Design the front end plate of an 820 W servo motor. It bolts the motor to the machine and carries the locating bearing. Datum is the mounting face, Z rearward; angles run from +X toward +Y, which is up.

- Machine: 96 mm square, pilot 80 j6 x 3, four M6 on a 100 circle at 45°.
- Bearing: 47 mm outside, 14 wide, front face at Z 9. It brings 760 N radially and 200 N forward.
- Brake body: front at Z 21, with a recess 2 deep that fits over the bearing's rear end. It clamps the bearing from behind by four M4 x 20 cap screws from the front, on a 54 circle from 70°. Their tips must stay short of Z 28.5.
- Housing: face at Z 10, bore 78 x 7.5 deep, four M5 x 16 screws from the front (heads 3.7 high) on a 94 circle from 60.5°. A 3 mm dowel stands out 6 mm, 43.2 below the axis.

The housing joint must be splash-tight. Keep a 42 mm seat for an optional shaft seal. We build 20,000 a year.

Bearing, pilot and housing spigot must share one axis, and most of the rest can stay as cast. At 20,000 a year that suits an A380 die casting, turned from both sides and drilled.

The bearing bore is 47.01 mm and ends at Z 20.5, half a millimetre short of the brake body. The M4 screws therefore clamp the bearing ring and not the casting. A 2 mm lip in front, bored 38.5, takes the forward load.

A 4 mm web joins hub and rim, with eight 3 mm ribs behind it. The M4 heads sit at Z 7.5, so the tips end at Z 27.5. The M5 heads lie in pockets 5 mm deep, below the mounting face. The 42 mm seal seat lies in front of the lip. A stock 20 x 42 x 7 seal needs about 6 mm of straight seat, 0.85 of its width. The boss round the seat therefore comes forward to Z 0.5, which gives 6 mm and still stays behind the mounting face. A boss that ended at Z 3 would give only 3.5 mm.

The spigot is 77.96 mm across and 6.5 long, with a groove for a 1.5 mm O-ring. Sixteen pockets cored from the back keep the 10 mm rim from being one thick lump.

CAD program (CadQuery, mm):

```python
"""Flange."""

import math
import cadquery as cq

SHAFT_HEIGHT = 48
STOCK = 0.5  # left on cast faces that are machined
LEAD_IN = 0.5
CLEARANCE = {2.5: 2.9, 3: 3.4, 4: 4.5, 5: 5.5}
DRILL_POINT = 140
FLANGE_T, FLANGE_FLAT, FLANGE_CORNER_D, FLANGE_CORNER_R = 10, 30, 120, 6
PILOT_D, PILOT_H = 80, 3
MOUNT_PCD, MOUNT_D, MOUNT_SINK = 100, 6.8, 7.8
RECESS_D, RECESS_FLOOR_D, RECESS_AT, WEB_T = 74, 72.4, 7, 4
BOSS_D, BOSS_TOP_D, BOSS_AT = 49, 47.4, 0.5  # leaves 6 mm of straight seat for a seal 7 wide
SEAL_SEAT_D, LIP_D = 42, 38.5  # the seat stays empty at IP64
CASE_PCD, CASE_ANGLE, CASE_SCREW = 94, 60.5, (5, 16)
POCKET_D, POCKET_DEPTH, NOTCH_W, NOTCH_DEPTH = 11.4, 5, 8.5, 1.5
BRAKE_PCD, BRAKE_ANGLE, BRAKE_SCREW = 54, 70, (4, 20)
SCALLOP_D, SCALLOP_AT = 8.4, 7.5
SPIGOT_D, SPIGOT_H, SPIGOT_WALL, SPIGOT_PLAY = 78, 6.5, 3.5, 0.04
FRONT_HUB_D, FRONT_HUB_END, SCREW_BOSS_D, RIB_T = 54, 20.5, 9, 3
FLANGE_CORE_DEPTH = 6.5
FLANGE_CORES = [(43, 12, 4, 11), (43, -13, 4, 12), (46.3, 30, 7.6, 8), (42.4, 45, 3.2, 9)]  # radius, angle, width, length
DOWEL_D = 3
DOWEL_L = 12
DOWEL_R = 43.2
DOWEL_PLAY = 0.03
GLAND_W = 2.1
GLAND_DEPTH = 1.15
FRONT_BEARING, FRONT_BEARING_AT = (20, 47, 14, 27.6), 9  # 6204-2RS C3, locating
FRONT_SEAT_PLAY = 0.01


def polar(radius, angle):
    return radius * math.cos(math.radians(angle)), radius * math.sin(math.radians(angle))


def lean(depth, angle):
    return depth * math.tan(math.radians(angle))


def turned(*corners):
    """A solid of revolution about Z from the corners (r, z) or (r, z, fillet radius) of its half section."""
    points = [c[:2] for c in corners]
    section = cq.Sketch().polygon(points + points[:1])
    for r, z, radius in (c for c in corners if len(c) == 3):
        section = section.reset().vertices(cq.selectors.NearestToPointSelector((r, z, 0))).fillet(radius)
    return cq.Workplane("XZ").placeSketch(section.reset()).revolve(360, (0, 0, 0), (0, 1, 0))


def ring(bore, outside, start, end):
    a, b = bore / 2, outside / 2
    return turned((a, start), (b, start), (b, end), (a, end))


def around(tool, radius, angle, count=4, z=0):
    """Copies of a tool on a circle at height z, the first at the given angle."""
    return (
        cq.Workplane("XY", origin=(0, 0, z))
        .polarArray(radius, angle, 360, count)
        .eachpoint(lambda loc: tool.val().moved(loc), True)
    )


def blind_hole(d, depth):
    """A drilled hole along -Z, with the drill's point."""
    return turned((0, 0), (d / 2, 0), (d / 2, -depth), (0, -depth - lean(d / 2, 90 - DRILL_POINT / 2)))


def cone(d, height, angle, edge=0):
    """A drafted boss or core that is d across at z = 0 and narrows toward its end at z = height."""
    tip = (d / 2 - lean(abs(height), angle), height)
    return turned((0, 0), (d / 2, 0), (*tip, edge) if edge else tip, (0, height))


def drafted(outline, height, angle, edge=0):
    """An outline drawn from z = 0 to z = height with draft, and a radius round its end."""
    prism = cq.Workplane("XY").placeSketch(outline).extrude(abs(height), taper=angle)
    if edge:
        prism = prism.faces(">Z").edges().fillet(edge)
    return prism if height > 0 else prism.mirror("XY")


def block(length, width, corner, height, angle, edge=0):
    """A drafted rib, pad or core with round corners."""
    outline = cq.Sketch().rect(length, width).vertices().fillet(corner).reset()
    return drafted(outline, height, angle, edge)


def flange_outline():
    """A square whose sides bow in toward blunt corners."""
    corner = polar(FLANGE_CORNER_D / 2, 45)[0]
    left, right = cq.Vector(-FLANGE_FLAT / 2, SHAFT_HEIGHT, 0), cq.Vector(FLANGE_FLAT / 2, SHAFT_HEIGHT, 0)
    side = [
        cq.Edge.makeLine(right, left),
        cq.Edge.makeTangentArc(left, cq.Vector(-1, 0, 0), cq.Vector(-corner, corner, 0)),
        cq.Edge.makeTangentArc(right, cq.Vector(1, 0, 0), cq.Vector(corner, corner, 0)),
    ]
    edges = side + [
        edge.rotate(cq.Vector(0, 0, 0), cq.Vector(0, 0, 1), turn) for turn in (90, 180, 270) for edge in side
    ]
    return (
        cq.Sketch()
        .face(cq.Wire.assembleEdges(edges))
        .vertices(">(1,1,0) or <(1,1,0) or >(-1,1,0) or <(-1,1,0)")
        .fillet(FLANGE_CORNER_R)
        .reset()
    )


def flange_notch():
    """Lowers the thin wall between a screw pocket and the rim."""
    x, y = polar(CASE_PCD / 2, CASE_ANGLE)
    return block(NOTCH_W + 0.4, POCKET_D, 1, NOTCH_DEPTH + STOCK, 5).translate((x, y + POCKET_D / 2, -STOCK))


def flange_casting():
    lip, seat, bearing = LIP_D / 2 - STOCK, SEAL_SEAT_D / 2 - STOCK, FRONT_BEARING[1] / 2 - STOCK
    pilot, spigot, hub = PILOT_D / 2 + STOCK, SPIGOT_D / 2 + STOCK, FRONT_HUB_D / 2
    back, web, hub_end, spigot_end = FLANGE_T + STOCK, RECESS_AT + WEB_T, FRONT_HUB_END + STOCK, FLANGE_T + SPIGOT_H + STOCK
    hollow = SPIGOT_D / 2 - SPIGOT_WALL
    casting = (
        drafted(flange_outline(), FLANGE_T + 2 * STOCK, 1.5)
        .translate((0, 0, -STOCK))
        .cut(cq.Workplane("XY").circle(RECESS_D / 2 + 1).extrude(2 * FLANGE_T, both=True))
        .union(turned(
            (lip - 0.1, RECESS_AT + 1), (lip + 0.1, RECESS_AT - STOCK), (seat - 0.15, RECESS_AT - STOCK, 0.6), (seat + 0.15, BOSS_AT),
            (BOSS_TOP_D / 2, BOSS_AT, 0.8), (BOSS_D / 2, RECESS_AT, 1), (RECESS_FLOOR_D / 2, RECESS_AT, 1), (RECESS_D / 2, -PILOT_H - STOCK),
            (pilot - 0.1, -PILOT_H - STOCK), (pilot + 0.1, -STOCK, 0.6), (pilot + 1.5, -STOCK), (pilot + 1.5, back),
            (spigot + 0.15, back, 0.6), (spigot - 0.1, spigot_end),
            (hollow, spigot_end), (hollow - 0.45, web, 1), (hub + 0.55, web, 1), (hub, hub_end), (bearing + 0.25, hub_end),
            (bearing - 0.3, FRONT_BEARING_AT + STOCK, 0.8), (lip + 0.1, FRONT_BEARING_AT + STOCK)))
        .union(around(cone(SCREW_BOSS_D, hub_end - web + 1, 3), BRAKE_PCD / 2 + 1, BRAKE_ANGLE, z=web - 1))
        .union(around(block(hollow - hub + 4, RIB_T, 1, SPIGOT_H - 1, 4), (hub + hollow) / 2, BRAKE_ANGLE, 8, web - 1))
        .cut(around(cone(SCALLOP_D + 1, SCALLOP_AT - BOSS_AT + 1, 3.5, 0.4), BRAKE_PCD / 2, BRAKE_ANGLE, z=BOSS_AT - 1))
        .cut(around(cone(POCKET_D + 0.1, POCKET_DEPTH + STOCK, 4.5, 0.8), CASE_PCD / 2, CASE_ANGLE, z=-STOCK))
        .cut(around(flange_notch(), 0, 0))
        # cored from the back
        .cut(around(cone(MOUNT_D - 0.2, -FLANGE_T - 2 * STOCK, 3), MOUNT_PCD / 2, 45, z=back))
        .cut(around(cone(CLEARANCE[CASE_SCREW[0]] - 0.3, POCKET_DEPTH - back, 4.5), CASE_PCD / 2, CASE_ANGLE, z=back))
    )
    for radius, angle, width, length in FLANGE_CORES:
        core = block(width, length, width / 2 - 0.1, -FLANGE_CORE_DEPTH, 4, 0.8)
        casting = casting.cut(around(core, radius, angle, z=back))
    return casting


def flange_front_cut():
    """Turned outline of pilot and mounting face, from the inside outward."""
    pilot = PILOT_D / 2
    return [(RECESS_D / 2 - 1, -PILOT_H), (pilot - LEAD_IN, -PILOT_H), (pilot, LEAD_IN - PILOT_H), (pilot, 0), (FLANGE_CORNER_D / 2 + 1, 0)]


def flange_seal_bore():
    seat = SEAL_SEAT_D / 2
    return [(seat + LEAD_IN + 0.5, BOSS_AT - 0.5), (seat, BOSS_AT + LEAD_IN), (seat, RECESS_AT), (LIP_D / 2 - 1, RECESS_AT)]


def flange_back_cut():
    spigot, end = (SPIGOT_D - SPIGOT_PLAY) / 2, FLANGE_T + SPIGOT_H
    return [(SPIGOT_D / 2 - SPIGOT_WALL - 1, end), (spigot - LEAD_IN, end), (spigot, end - 2 * LEAD_IN), (spigot, FLANGE_T), (FLANGE_CORNER_D / 2 + 1, FLANGE_T)]


def flange_bearing_bore():
    seat = (FRONT_BEARING[1] + FRONT_SEAT_PLAY) / 2
    return [(seat + LEAD_IN, FRONT_HUB_END), (seat, FRONT_HUB_END - 2 * LEAD_IN), (seat, FRONT_BEARING_AT), (LIP_D / 2, FRONT_BEARING_AT), (LIP_D / 2, RECESS_AT - 1)]


def beyond(outline, z):
    """What a lathe takes off between an outline and the plane z."""
    return turned(*outline, (outline[-1][0], z), (outline[0][0], z))


def within(outline):
    """What a lathe takes out between an outline and the axis."""
    return turned(*outline, (0, outline[-1][1]), (0, outline[0][1]))


FLANGE_GLAND_AT = FLANGE_T + 2
DOWEL_SPOT = (0, -DOWEL_R)
DOWEL_DEPTH = DOWEL_L / 2 + 1.5

flange = (
    flange_casting()
    .cut(beyond(flange_front_cut(), -2 * PILOT_H))
    .cut(beyond(flange_back_cut(), FRONT_HUB_END))
    .cut(ring(0, SPIGOT_D, FRONT_HUB_END, FRONT_HUB_END + 1))
    .cut(within(flange_seal_bore()))
    .cut(within(flange_bearing_bore()))
    .cut(ring(SPIGOT_D - 2 * GLAND_DEPTH, SPIGOT_D + 1, FLANGE_GLAND_AT, FLANGE_GLAND_AT + GLAND_W))
)
flange = (
    flange.copyWorkplane(cq.Workplane("YX"))
    .polarArray(MOUNT_PCD / 2, 45, 360, 4)
    .cskHole(MOUNT_D, MOUNT_SINK, 90)
)
flange = (
    flange.copyWorkplane(cq.Workplane("XY", origin=(0, 0, FRONT_HUB_END)))
    .polarArray(CASE_PCD / 2, CASE_ANGLE, 360, 4)
    .hole(CLEARANCE[CASE_SCREW[0]])
    .polarArray(BRAKE_PCD / 2, BRAKE_ANGLE, 360, 4)
    .hole(CLEARANCE[BRAKE_SCREW[0]])
)
flange = flange.cut(blind_hole(DOWEL_D + DOWEL_PLAY, DOWEL_DEPTH).translate((*DOWEL_SPOT, FLANGE_T)))

result = flange
```
